A wiring box on a hydraulic valve is closed by a 1.2 mm aluminium lid, and oil and coolant splash on it. Design the seal between them. Origin: middle of the box; x along its length; mm.

- Opening: a cross, 64.8 x 15.6 along x and 24 x 40.6 across it.
- Flat seat round it: the same cross, out to 68.6 x 18.6 and 27.8 x 44.4.
- Four lid screws stand in posts outside this seat. The lid rests on the posts, 1.3 mm above the seat.
- A pin 3.6 across at (35.6, 0) keys the lid and cuts slightly into the seat's end.
- A lamp lens sits in the lid at (-17.6, 4.5). Its 3 mm stub must pass into the box, and its 6.4 mm brim lies under the lid.
- The thin lid must not bow between its screws.
- The lid is opened for wiring and closed again.
- 20,000 a year.

I make this a full sheet and not a frame. Along the narrow arms a frame would be only 9.2 - 7.8 = 1.4 mm wide, too thin to cut cleanly or to lay in place. A sheet also closes round the lamp's stub, through a 3 mm hole that keeps 3.2 mm of material to the nearest edge.

The outline is a cross, 68.4 x 18.4 mm and 27.6 x 44.2 mm, just inside the seat. The lid screws stay outside it, so they need no holes through the seal. A shallow notch at one end fits round the lid's key pin.

The posts fix the closed gap at 1.3 mm. A 2 mm sheet is then squeezed by 35%, however hard the screws are driven; 1.5 mm would get only 13%.

Closed-cell NBR sponge resists oil, soaks up no coolant and is soft enough not to bow the thin lid. It is cut with a steel-rule die.

CAD program (CadQuery, mm):

```python
"""Lid gasket."""

import cadquery as cq

EDGE = 0.5
BOX_X = 34.7
BAY_X = 14.3
BAY_Y = 22.6
NOTCH_R = 4.5
CORNER_R = 1
LID_LESS = 0.5
KEY_D = 4
KEY_X = 35.6
KEY_PLAY = 0.2
GASKET_T = 2
GASKET_Y = 9.2
WINDOW = (-17.6, 4.5)
PIPE_D = 3

tip, key = BOX_X - LID_LESS, KEY_X - KEY_D / 2 + KEY_PLAY

# The cross: outer corners first, then the four inner notches
gasket = (
    cq.Workplane("XY")
    .rect(2 * tip, 2 * GASKET_Y)
    .extrude(GASKET_T)
    .union(
        cq.Workplane("XY")
        .rect(2 * (BAY_X - LID_LESS), 2 * (BAY_Y - LID_LESS))
        .extrude(GASKET_T)
    )
    .edges("|Z and (>X or <X or >Y or <Y)")
    .fillet(CORNER_R)
    .edges("|Z")
    .edges(
        cq.selectors.BoxSelector(
            (-BAY_X, -GASKET_Y - 1, 0), (BAY_X, GASKET_Y + 1, GASKET_T)
        )
    )
    .fillet(NOTCH_R + LID_LESS)
)

# The shallow key recess in the +X end
recess = (
    cq.Workplane("XY")
    .polyline([(tip, -KEY_D / 2), (key, -KEY_D / 3), (key, KEY_D / 3), (tip, KEY_D / 2)])
    .close()
    .extrude(GASKET_T)
)
gasket = (
    gasket.cut(recess)
    .edges("|Z")
    .edges(cq.selectors.BoxSelector((key - 0.1, -KEY_D, 0), (tip + 0.1, KEY_D, GASKET_T)))
    .fillet(EDGE)
)

result = (
    gasket.faces(">Z")
    .workplane(origin=(0, 0, GASKET_T))
    .pushPoints([WINDOW])
    .hole(PIPE_D)
)
```
